- Closes the underside of a server drive, carries its circuit board and takes heat from below it.
- Datum: middle of the drive's front face; x right, y rear, z up. The underside lies at z = -3.75.
- Cover: opening 73.8 x 110.55 mm, starting at y = 1.1; ledge inside it at z = -2.45; a notch 19.5 mm wide at x = 12 in the rear wall for the card edge.
- Board: underside at z = -2.07, 1.57 mm thick; 4.2 mm holes at x = ±28, y = 8 and 104.75. Cover sockets above them are 4.0 mm wide or more, up to z = 0.6.
- M2 x 6 screws come down through those holes to z = -3.15.
- Cover posts with M2 threads end at z = -2.07, at x = ±22, y = 37 and 70.
- Flash rows at y = 24.5 and 49.5 are pressed down by soft pads.
- A 0.75 mm soft pad, 34 x 19 mm at (4.5, 86), goes under the controller.
- The long seams must close electrically.
- 200,000 a year.

Heat, conduction and many bosses on a thin plate lead to a die casting in aluminium A380, with a conversion coat that keeps it conductive.

The plate is 1.1 mm thick. That leaves 0.58 mm under the board and squeezes the pad under the controller by 23%. Eight bosses of 6.5 mm fill this height. At the corners, 4 mm spigots go on through the board into the cover's sockets. They locate both and give the M2 screws 3.45 mm of thread.

At the other four bosses, screws enter from below. Their countersinks are 1.1 mm deep and would cut through the bare plate; the bosses add the metal under the heads.

Two ribs at x = ±16 bear the board under the flash rows. A land along each side, from y = 20 to 92, stands 0.04 mm into the ledge, so the screws close the seam metal on metal. Near the corners the plate stays 0.2 mm clear, so the screws there clamp the board. A tongue fills the notch below the card edge.

The part in CadQuery (millimetres):

```python
"""Drive base."""

import cadquery as cq

DRIVE_W, DRIVE_L, DRIVE_H = 76, 112.75, 7.5
FLOOR_T = 1.1
WALL_T = 1.7
RIM_T = 1.1
CORE_DRAFT = 3
TOP = DRIVE_H / 2
FLOOR = FLOOR_T - TOP
LEDGE = FLOOR + 0.2  # clear of the base at the corners, so that the screws there always clamp the board
SEAM_Y, SEAM_W, SEAM_BITE = (20, 92), 1.2, 0.04  # lands that the base screws draw onto the ledge
SCREW_X, SCREW_INSET = 28, 8
CASE_SCREWS = [(x, y) for y in (SCREW_INSET, DRIVE_L - SCREW_INSET) for x in (-SCREW_X, SCREW_X)]
CASE_THREAD = 2
CASE_HEAD_D = 4.5
BOSS_D = 6.5
SPIGOT_D = 4
SPIGOT_TOP = 0.3
RIB_T = 1.4
BEARER_Y = (14, 60)
BASE_SCREWS = [(x, y) for y in (37, 70) for x in (-22, 22)]  # they tie the shells together against the pads' pressure
BASE_SINK = 0.05
PLAY = 0.1  # a side, round cast and moulded pieces
BOARD_T = 1.57
BOARD_TOP = -0.5
BOARD_Z = BOARD_TOP - BOARD_T
EDGE_X = 12
EDGE_W = 18.5
NOTCH_GAP = 0.3
NOTCH_W = EDGE_W + 1
FLASH_PITCH = 16
DRAFT = 1.5
INNER = DRIVE_W / 2


def span(x0, x1, y0, y1, z, radius=0):
    """A rectangle between four sides, on the plane at z."""
    sketch = cq.Sketch().rect(abs(x1 - x0), abs(y1 - y0))
    if radius:
        sketch = sketch.vertices().fillet(radius).reset()
    return cq.Workplane("XY", origin=((x0 + x1) / 2, (y0 + y1) / 2, z)).placeSketch(sketch)


inset = RIM_T + PLAY
base = span(inset - INNER, INNER - inset, inset, DRIVE_L - inset, -TOP, 0.8).extrude(FLOOR_T, taper=DRAFT)

# a tongue fills the notch under the card edge, clear of its copper
base = base.union(
    span(EDGE_X - NOTCH_W / 2 + PLAY, EDGE_X + NOTCH_W / 2 - PLAY, DRIVE_L - WALL_T, DRIVE_L, -TOP)
    .extrude(BOARD_Z - NOTCH_GAP + TOP, taper=CORE_DRAFT)
)

# two ribs bear the board on its ground plane against the pads' pressure
for x in (-FLASH_PITCH, FLASH_PITCH):
    base = base.union(
        span(x - RIB_T / 2, x + RIB_T / 2, *BEARER_Y, FLOOR, 0.5).extrude(BOARD_Z - FLOOR, taper=CORE_DRAFT)
    )

# a land along each side closes the seam, metal on metal
for s in (-1, 1):
    base = base.union(
        span(s * (INNER - inset - 0.05), s * (INNER - inset - SEAM_W), *SEAM_Y, FLOOR)
        .extrude(LEDGE + SEAM_BITE - FLOOR, taper=CORE_DRAFT)
    )

# bosses carry the board, and spigots at the corners locate it and the cover
for d, z0, z1, places in (
    (BOSS_D, FLOOR, BOARD_Z, CASE_SCREWS + BASE_SCREWS),
    (SPIGOT_D, BOARD_Z, SPIGOT_TOP, CASE_SCREWS),
):
    base = base.union(
        cq.Workplane("XY", origin=(0, 0, z0)).pushPoints(places).circle(d / 2).extrude(z1 - z0, taper=DRAFT)
    )

base = (
    base.copyWorkplane(cq.Workplane("XY", origin=(0, 0, SPIGOT_TOP)))
    .pushPoints(CASE_SCREWS)
    .hole(CASE_THREAD)
)

# the underside faces down, so its y runs backwards
underside = cq.Plane(origin=(0, 0, -TOP), xDir=(1, 0, 0), normal=(0, 0, -1))
base = (
    base.copyWorkplane(cq.Workplane(underside))
    .pushPoints([(x, -y) for x, y in BASE_SCREWS])
    .cskHole(CASE_THREAD + 0.4, CASE_HEAD_D + 2 * BASE_SINK, 90)
)

result = base
```
